At a robot's last joint, this ring leads tilting moments of up to 50 Nm from a torque sensor's rim into a crossed roller bearing, past the sensor's thin spokes. Measured rearward from the tool flange's joint face, the sensor's 80 mm rim ends at 5.5 mm with a 64.02 mm pilot 2 mm high, a rubber joint seal of 82 mm bore needs a footing at 8 mm, and the bearing, 45 × 70 × 10, lies from 17 to 27 mm, its inner ring held from behind by a clamp ring with 16 M3 screws on a 39 mm circle. Eight M4 screws arrive from the front on a 72 mm circle, 15° either side of each quadrant, and two M3 at 135° and 315°; the sensor's 32 mm hub passes through with an O-ring of 1.5 mm cord on a 30 mm groove floor, fixed parts begin at 12 mm outside 62 mm diameter and the fixed housing at 9.5 mm outside its 83 mm mouth, a 90 mm light ring ends just ahead, and 600 are needed a year.

The fixed parts at 12 mm leave little depth, so the web is only 3.5 mm thick, ending at 11.5 mm. Taken as a cantilever from the screw circle to the 51 mm hub, it sees 50,000 / (π × 36) × 10.5 / 25.5 × 6 / 3.5² = about 89 MPa. 42CrMo4 bears that easily and is three times as stiff as aluminium. A 3 mm fillet eases the web's root.

The ring is turned, then the 45 mm seat and the 64 mm pilot bore are ground, since together they centre the sensor on the bearing. The seat stops 0.15 mm short of the bearing's rear face, so the clamp ring presses on the bearing first. The rim is 6 mm thick and threaded right through for the M4 and M3 screws. The 32.4 mm bore squeezes the O-ring by 20%. In front, the rim stands out to 89.5 mm: it covers the end of the light ring, and its rear face at 8 mm carries the joint seal.

The model, in FreeCAD:

```python
"""J6 output ring."""

import math

import FreeCAD as App
import Part
from FreeCAD import Vector

LEAD_IN = 0.4
PITCH = {2: 0.4, 2.5: 0.45, 3: 0.5, 4: 0.7, 5: 0.8, 6: 1, 8: 1.25}
EDGE_BREAK = 0.3  # on cut edges that a hand meets
SCREW_LENGTHS = (4, 5, 6, 8, 10, 12, 16, 20, 25, 30, 35, 40, 45, 50)
JOINT_GAP = 1.5
BEZEL_D = 89.5


def circle(pcd, angles, z):
    """Places on a pitch circle; angles may be a count."""
    if isinstance(angles, int):
        angles = [360 * k / angles for k in range(angles)]
    return [Vector(pcd / 2 * math.cos(math.radians(a)), pcd / 2 * math.sin(math.radians(a)), z) for a in angles]


def blind_tap(at, d, depth):
    """The room of one hole: bore, and the tap drill's run-out under a blind thread."""
    floor = depth + 3 * PITCH[d]
    bore = Part.makeCylinder(d / 2, depth + 0.01, at - Vector(0, 0, depth))
    core = Part.makeCylinder((d - PITCH[d]) / 2, floor, at - Vector(0, 0, floor))
    return bore.fuse(core)


def through_tap(at, d, depth):
    """A thread that runs right through, upward from its place."""
    return Part.makeCylinder(d / 2, depth + 0.02, at - Vector(0, 0, 0.01))


def chamfered(corners):
    """An outline of (r, z) corners; a third number cuts that corner back."""
    points = []
    for before, corner, after in zip([corners[-1], *corners], corners, [*corners[1:], corners[0]]):
        for other in (before, after) if len(corner) > 2 else ():
            share = corner[2] / math.dist(corner[:2], other[:2])
            points.append((corner[0] + (other[0] - corner[0]) * share, corner[1] + (other[1] - corner[1]) * share))
        if len(corner) == 2:
            points.append(corner)
    return points


def half_section(corners):
    """The face that a turned piece is revolved from."""
    points = [Vector(r, 0, z) for r, z in chamfered(corners)]
    return Part.Face(Part.makePolygon([*points, points[0]]))


CLAMP_SCREWS, CLAMP_NIP = 16, 0.15  # each ring of the roller bearing stands proud of its seat by the nip

# the small module, with a narrower output
hub_d, web_r = 32, 3
roller = (45, 70, 10)
clamp_t, clamp_screw = 3.2, 3
body_d = 82
sensor_d, sensor_t = 80, 7.5
output_pcd, pilot_d, web = 72, 64, 3.5

# stations along z
rim_end = sensor_t - 2
ring_end = sensor_t + 0.5 + web
clamp_h = roller[2] / 2  # half the bearing's width, as its maker asks
roller_z = ring_end + 0.5 + clamp_h
roller_end = roller_z + roller[2]
mouth = max(sensor_d, body_d) + 1

# Its web carries the tilting moment into the roller bearing. At the tool its rim stands out
# as the dark bezel over the light ring, and backs the joint seal.
bore, seat, web_z, r, bezel = hub_d / 2 + 0.2, roller[0] / 2, ring_end - web, (mouth - 1) / 2, 9.5 - JOINT_GAP
profile = half_section([
    (bore, web_z, 1),
    (pilot_d / 2, web_z),
    (pilot_d / 2, rim_end, LEAD_IN),
    (BEZEL_D / 2, rim_end, EDGE_BREAK),
    (BEZEL_D / 2, bezel, EDGE_BREAK),
    (r, bezel),
    (r, ring_end),
    (seat + 3, ring_end),
    (seat + 3, roller_z),
    (seat, roller_z),
    (seat, roller_end - CLAMP_NIP, LEAD_IN),
    (bore, roller_end - CLAMP_NIP),
])
output = profile.revolve(Vector(0, 0, 0), Vector(0, 0, 1), 360)

# the round between web and bearing seat
web_corner = [e for e in output.Edges
              if isinstance(e.Curve, Part.Circle)
              and abs(e.Curve.Radius - (seat + 3)) < 1e-4
              and abs(e.Curve.Center.z - ring_end) < 1e-4]
output = output.makeFillet(web_r, web_corner)

clamp_length = next(n for n in SCREW_LENGTHS if n >= clamp_t + 1.5 * clamp_screw)
clamp_depth = math.ceil(clamp_length - clamp_t + 1.5 * PITCH[clamp_screw])
inner_clamp = [blind_tap(at, clamp_screw, clamp_depth)
               for at in circle((roller[0] + hub_d + 1) / 2, CLAMP_SCREWS, roller_end)]
output_screws = [through_tap(at, 4, ring_end - rim_end)
                 for at in circle(output_pcd, [a + b for a in (0, 90, 180, 270) for b in (-15, 15)], rim_end)]
rim_screws = [through_tap(at, 3, ring_end - rim_end)
              for at in circle(output_pcd, [135, 315], rim_end)]

result = output.cut(inner_clamp + output_screws + rim_screws)
Part.show(result)
```
